A welding positioner's whole upper part hangs on one upright post, and this is that post. Its foot stands on a 12 mm floor plate, and a second plate grips it about 220 mm over the floor. A sleeve slides on it and bears on two saddles, 324.2 mm across and 632 mm apart, one behind and one in front. Each saddle is an open arc of 120 degrees, with a screw opposite that takes up the play; elsewhere the sleeve clears the post by 8 mm. A 49.5 mm pin runs front to rear through sleeve and post and sets the height, at 640 mm over the floor and at three more levels, 150 mm apart. The sleeve brings a forward moment of 72 kN m, and the pin takes 46 kN down. At the higher settings the lowest pin level gets the full moment. A stowed jack is strapped to the post 2,035 mm over the floor. Spatter and dust are normal. 30 a year.

Standard 12 in pipe, 324 mm across, may come 1%, or about 3 mm, over or under. The open saddles and their screws take that up, so nothing has to be turned over its length. It is sawn to 2,288 mm, which puts its top 2,300 mm over the floor and leaves pipe above the jack's strap.

The wall is 10 mm. The four 50 mm cross holes go through the front and rear, where bending is greatest. There the section modulus drops from 751 to about 599 cm³, and 72 kN m gives 120 MPa. The hole's edge sees a good deal more than this average, which is why the pipe is S355 and not S235.

Each wall takes half of the pin's load: 23 kN on 50 × 10 mm is 46 MPa. The pin has 0.5 mm of play, so it goes in by hand once the crane has the load.

A 1 mm chamfer round the top leads the sleeve on.

CAD program (CadQuery, mm):

```python
"""Column. z = 0 is its foot, 12 mm over the floor."""

import cadquery as cq

COLUMN_D = 324
COLUMN_WALL = 10
COLUMN_TOP = 2300
SOLE_T = 12
COLUMN_CHAMFER = 1
HEIGHT_PIN_D, HEIGHT_PIN_Z, HEIGHT_STEP, HEIGHT_STEPS = 50, 640, 150, 4

PIN_HOLES = [HEIGHT_PIN_Z + k * HEIGHT_STEP for k in range(HEIGHT_STEPS)]

column = (
    cq.Workplane("XY")
    .circle(COLUMN_D / 2)
    .extrude(COLUMN_TOP - SOLE_T)
    .faces(">Z")
    .edges()
    .chamfer(COLUMN_CHAMFER)
    .faces(">Z")
    .workplane()
    .hole(COLUMN_D - 2 * COLUMN_WALL)
)

pins = (
    cq.Workplane("XZ")
    .pushPoints([(0, z - SOLE_T) for z in PIN_HOLES])
    .circle(HEIGHT_PIN_D / 2)
    .extrude(COLUMN_D, both=True)
)

result = column.cut(pins)
```
